Two people lift a benchtop chiller by a recessed grip in each side, and each grip must bear 770 N upwards from the fingers, four times its share of the weight. It sits in an opening 91 wide and 29 high in an upright steel panel 1.2 mm thick; from the opening's centre on the panel's outer face, a steel clamp behind draws it inwards with 3.5 mm tapping screws at 28 mm to each side and 7.5 mm up, its legs standing 32 mm apart above and below the grip and its web 31.3 mm behind the face. The same part has to fit left and right, 3,000 a year, and dust and spilt coolant must not collect in it.

Fingers push up against the ceiling of this pocket, and the ceiling bears on the panel's edge. Over about 86 mm of straight edge that is 770 / (86 x 1.2) = 7.5 MPa, which ABS takes easily; the whole grip still has to be proved by test. ABS is tough, and 3,000 a year pay for an injection mould.

The mouth is 85 x 22.5 mm inside and 21.5 mm deep, room for the ends of four fingers. Each lift presses the fingers against its upper edge with about 770 / 4 = 190 N, too much for a sharp rim, so the rim is rounded to 1.5 mm. The floor climbs straight from the mouth's lower edge to the back, at about 34°, so dust and coolant slide off it. A floor that climbed at 42°, but only behind its first 5.5 mm, would leave those falling outwards by 1.6°, and there both would lie. The straight floor costs the fingers a little height: 12 mm in, 14 mm are left instead of 16 mm. The outside follows the floor, to keep the wall thin. The pocket's walls are about 3 mm, and the floor thickens to 3.9 mm at the flange.

A flange of 96 x 35 mm covers the opening's edge by 2.5 to 3 mm all round. Two bosses on the back take the screws and end 0.3 mm short of the clamp, so the clamp meets the panel first and the screws really pull.

Everything draws in one direction with draft, so the mould needs no slides. The shape is symmetrical left to right, and one mould serves both sides.

CAD program (build123d, mm):

```python
"""Handle. Its origin is the opening's centre on the panel's outer face; y points up, z out of the panel."""

from build123d import *

SIDES = (-1, 1)
DOWN = (Align.CENTER, Align.CENTER, Align.MAX)
HANDLE = (96, 35, 2.5)
HANDLE_CUT = (91, 29)
HANDLE_DEPTH, HANDLE_WALL, HANDLE_LEAN, HANDLE_RIM = 22, 3, 0.11, 1.5  # its pocket, and the radius of the mouth's rim
BOSS_D, BOSS_H, BOSS_HOLE, BOSSES = 8, 9, 2.8, [(s * 28, 7.5) for s in SIDES]  # on the pocket's back

(w, h, t), (cut_w, cut_h) = HANDLE, (size / 2 - 0.25 for size in HANDLE_CUT)
with BuildPart() as handle:
    with BuildSketch():
        RectangleRounded(w, h, 1.5)
    extrude(amount=t, taper=2)
    for inset, mode in ((0, Mode.ADD), (HANDLE_WALL, Mode.SUBTRACT)):  # the pocket, whose floor slopes
        top, deep, mouth = cut_h - inset, HANDLE_DEPTH - inset, t if inset else 0
        end = [(cut_w - inset + HANDLE_LEAN * z, z) for z in (-deep, mouth)]
        with BuildPart(mode=mode) as pocket:
            with BuildSketch(Plane.YZ):
                Polygon((top, mouth), (-top, mouth), (2 + inset / 2, -deep), (top - 0.6, -deep), align=None)
            extrude(amount=cut_w, both=True)
            with BuildSketch(Plane.XZ):
                Polygon(*end, *[(-x, z) for x, z in end[::-1]], align=None)
            extrude(amount=cut_h, both=True, mode=Mode.INTERSECT)
            fillet([edge for edge in pocket.edges() if edge.center().Z < mouth - 0.1], 1 if inset else 2)
    rim = [edge for edge in handle.edges() if edge.center().Z > t - 0.1 and abs(edge.center().X) < cut_w and abs(edge.center().Y) < cut_h]
    fillet(rim, HANDLE_RIM)  # the fingers bear on it
    with Locations(*[(x, y, -HANDLE_DEPTH) for x, y in BOSSES]):  # for the clamp's screws
        Cone(BOSS_D / 2 - 0.15, BOSS_D / 2, BOSS_H, align=DOWN)
        Cone(BOSS_HOLE / 2 + 0.05, BOSS_HOLE / 2 - 0.05, BOSS_H, align=DOWN, mode=Mode.SUBTRACT)

result = handle.part
```
